Seedling trays, 315 mm wide and 25 mm high, slide down a sloping bed and then curl down and back, their underside on a radius of 110 mm. Nothing supports them inside the curl: the strips must start the bend from outside, and a wire guide joins them from 45° on. A strip along each edge must hold the tray down on the teeth that feed it from below, also while pins push up through its cells with about 150 N. Measured up the slope from the pins, the bed runs straight to −45 mm, where the curl begins. An upright side rail, 2.5 mm thick, stands 1 mm outside the tray and rises 25.5 mm above the bed; its top edge runs from 78 mm down the slope and 55° round the curl, and the strip is welded along it. The outermost cells end 19 mm inside the tray's edge, and leaves stand over them. The rider feeds each new tray in from above by hand. Four strips per machine, 480 a year, wet with soil.

The strip follows the tray's path 25.5 mm above the bed, so a 25 mm tray has 0.5 mm of play. That is enough to slide, and little enough to keep the cells down when the pins strike. Each side takes about 75 N, which 2 mm steel bears easily on an overhang of 12.5 mm.

At 15 mm wide, the strip covers 11.5 mm of the tray's edge and stays 7.5 mm clear of the outer cells and their leaves.

Below the straight part it is rolled to 135.5 mm, the curl's radius plus that height, through 55°, so the tray starts its bend under control. At the top the last 25 mm flares up by 10 mm, and a tray pushed in by hand finds its way under. S235 is laser-cut, bent and rolled, its edges are brushed, and once it is welded to the rail, zinc keeps the sliding face from rusting.

The model, in CadQuery:

```python
"""Rail lip, drawn from the side: x (u) runs up the slope from the pins, y (n) out of the bed from its face, z across the strip's width."""

import math
import cadquery as cq

TRAY_H = 25
RAIL_H = TRAY_H + 0.5
RAIL_FROM = 80
RAIL_CURL = 55
LIP_W = 15
LIP_T = 2
LIP_BEND = 4  # inside radius
LIP_FLARE = (25, 10)
BED_END = -45
CURL_R = 110


def sin(angle):
    return math.sin(math.radians(angle))


def cos(angle):
    return math.cos(math.radians(angle))


def tan(angle):
    return math.tan(math.radians(angle))


def polar(r, angle, about=(0, 0)):
    return about[0] + r * cos(angle), about[1] + r * sin(angle)


def round_curl(r, angle, rise=0):
    """The (u, n) of a point of the tray's way back: round the curl from the end of the bed, then so far straight on."""
    return polar(rise, 180 + angle, polar(r, 90 + angle, (BED_END, -CURL_R)))


def make_rail_lip():
    # its flared mouth takes a fresh tray; it holds the tray on the feed teeth and down against the pins
    flare = math.degrees(math.atan2(LIP_FLARE[1], LIP_FLARE[0]))
    mouth = (RAIL_FROM + LIP_FLARE[0], RAIL_H + LIP_FLARE[1])
    inner, outer = LIP_BEND, LIP_BEND + LIP_T
    bend = (RAIL_FROM - outer * tan(flare / 2), RAIL_H + outer)  # centre of the flare's bend
    low, high = CURL_R + RAIL_H, CURL_R + RAIL_H + LIP_T  # the curl's radii
    return (
        cq.Workplane("XY")
        .moveTo(*mouth)
        # the face towards the tray
        .lineTo(*polar(outer, flare - 90, bend))
        .threePointArc(polar(outer, flare / 2 - 90, bend), polar(outer, -90, bend))
        .lineTo(*round_curl(low, 0))
        .threePointArc(round_curl(low, RAIL_CURL / 2), round_curl(low, RAIL_CURL))
        .lineTo(*round_curl(low, RAIL_CURL, 5))
        # and back along the outside
        .lineTo(*round_curl(high, RAIL_CURL, 5))
        .lineTo(*round_curl(high, RAIL_CURL))
        .threePointArc(round_curl(high, RAIL_CURL / 2), round_curl(high, 0))
        .lineTo(*polar(inner, -90, bend))
        .threePointArc(polar(inner, flare / 2 - 90, bend), polar(inner, flare - 90, bend))
        .lineTo(*polar(LIP_T, flare + 90, mouth))
        .close()
        .extrude(LIP_W)
    )


result = make_rail_lip()
```
